This sheet builds the two middle magnet rows of a servo motor's rotor, each 20 mm long. The core sits on a 35 mm shaft with a 10 mm wide key that stands 3 mm proud. Three M4 rods on a 56 mm circle clamp the stack, one opposite the key and the others at 120°.

Each row has six curved magnets, 55.5° wide, with an inner radius of 35.05 mm. They are glued on and need locating while the glue sets. To smooth the torque the rows are staggered: in one, the gap between two magnets lies 2.5° to one side of the key; in the other, 2.5° to the other side.

The whole core, 160 sheets long, passes 40 Nm to the key, and the rotor should be light for quick starts. In 0.5 mm sheet this comes to 400,000 a year.

One sheet can serve both rows. Its keyway, rod holes and windows are symmetrical about the key, and only the ribs stand 2.5° off. Turned over, it has them 2.5° off the other way, so one die saves a second.

It is stamped from 0.5 mm M400-50A, 70 mm across, which leaves 0.05 mm for glue. The gap between two magnets is 4.5°, or 2.75 mm at that radius. A rib 2.6 mm wide and 1 mm high fits it and locates both neighbours.

The keyway is 3.3 mm deep, so the key has 0.3 mm free above it. The full 40 Nm puts 2,300 N on the key's side.

Six 7 mm windows lie under the magnets' middles, where little flux runs round the core. Over the full 80 mm of core they save about 0.14 kg.

The part in CadQuery (millimetres):

```python
"""Rotor lamination."""

import cadquery as cq

clear = {3: 3.4, 4: 4.5, 5: 5.5, 6: 6.6}  # clearance holes
sheet_t = 0.5
poles = 6
rotor_core_d = 70
magnet_rows = 4
magnet_stagger = 5
row_angles = [magnet_stagger * (row - (magnet_rows - 1) / 2) for row in range(magnet_rows)]
pole_rib_w, pole_rib_h, pole_rib_r = 2.6, 1, 0.4  # stamped ribs between the poles locate the magnets
rotor_rod_circle = 56
window_circle = 50
window_d = 7
core_key_w = 10
core_keyway_w, core_keyway_t = core_key_w + 0.06, 3.3  # D10
seat_d = 35
stagger = row_angles[2]

ribs = (
    cq.Workplane("XY")
    .polarArray(rotor_core_d / 2, stagger, 360, poles)
    .rect(2 * pole_rib_h, pole_rib_w)
    .extrude(sheet_t)
    .edges("|Z")
    .fillet(pole_rib_r)
)

keyway = (
    cq.Workplane("XY")
    .center(-(seat_d / 2 + core_keyway_t) / 2, 0)
    .rect(seat_d / 2 + core_keyway_t, core_keyway_w)
    .extrude(sheet_t)
)

lamination = (
    cq.Workplane("XY")
    .circle(rotor_core_d / 2)
    .circle(seat_d / 2)
    .polarArray(rotor_rod_circle / 2, 0, 360, 3)
    .circle(clear[4] / 2)
    .polarArray(window_circle / 2, 30, 360, poles)
    .circle(window_d / 2)
    .extrude(sheet_t)
    .union(ribs)
    .cut(keyway)
)

result = lamination
```
